Between the upper and lower side skins of a white robot cabinet runs a sunk line. This part carries it round a rear corner. Sizes in mm are from the corner's centre of curvature.
- Skins above and below: 3 thick, inner radius 42, outer 45, with a gap of 22 between them.
- Behind it, the frame and a bonding strip lie on the skins' inner line. The strip runs from 3 to 27 ahead of the centre.
- The straight band along the side ends 15.5 ahead of the centre; a 1 mm seam should show there.
- The rear panel's edge is 15.25 inboard of the centre.
- It must match the skins' colour and take solvent bonding to ABS. One shape must fit both corners.
- No load beyond a hand's touch; 240 a year.

Colour and bonding both point to the skins' own material, ABS. A strip 22 mm high is sawn from 2 mm sheet and bent hot over a form, which needs no closed tool.

With its inside on the 42 mm line, 2 mm of thickness puts the outer face at radius 44. That is 1 mm below the skins, enough to read as a line.

The straight ends are short. The front one starts 14.5 mm ahead of the centre, which leaves the 1 mm seam and laps the bonding strip by 11.5 mm. The rear one stops 14.75 mm inboard, 0.5 mm short of the rear panel.

There are no holes, and the strip is the same above and below its middle. Turned over, it fits the other corner.

The part in CadQuery (millimetres):

```python
"""Corner band. The corner's centre of curvature is at x = 180, y = 185; +x is outboard, +y is to the rear, and z = 0 is the band's mid-height."""

import cadquery as cq

WIDTH = 450
DEPTH = 460
R_REAR = 45
SIDE = WIDTH / 2
REAR = DEPTH / 2
SKIN = 3
REAR_POST = (165, 217)
BAND_H = 22
BAND_T = 2
BAND_SEAM = 170
REAR_SEAM = REAR_POST[0]

start = BAND_SEAM + 0.5
end = REAR_SEAM + 0.25
thickness = BAND_T
height = BAND_H

x, y = SIDE - SKIN, REAR - SKIN  # the band's inner faces
cx, cy = SIDE - R_REAR, REAR - R_REAR  # the corner's centre of curvature

result = (
    cq.Workplane("XY")
    .moveTo(x + thickness, start)
    .lineTo(x + thickness, cy)
    .tangentArcPoint((cx, y + thickness), relative=False)
    .lineTo(end, y + thickness)
    .lineTo(end, y)
    .lineTo(cx, y)
    .tangentArcPoint((x, cy), relative=False)
    .lineTo(x, start)
    .close()
    .extrude(height / 2, both=True)
)
```
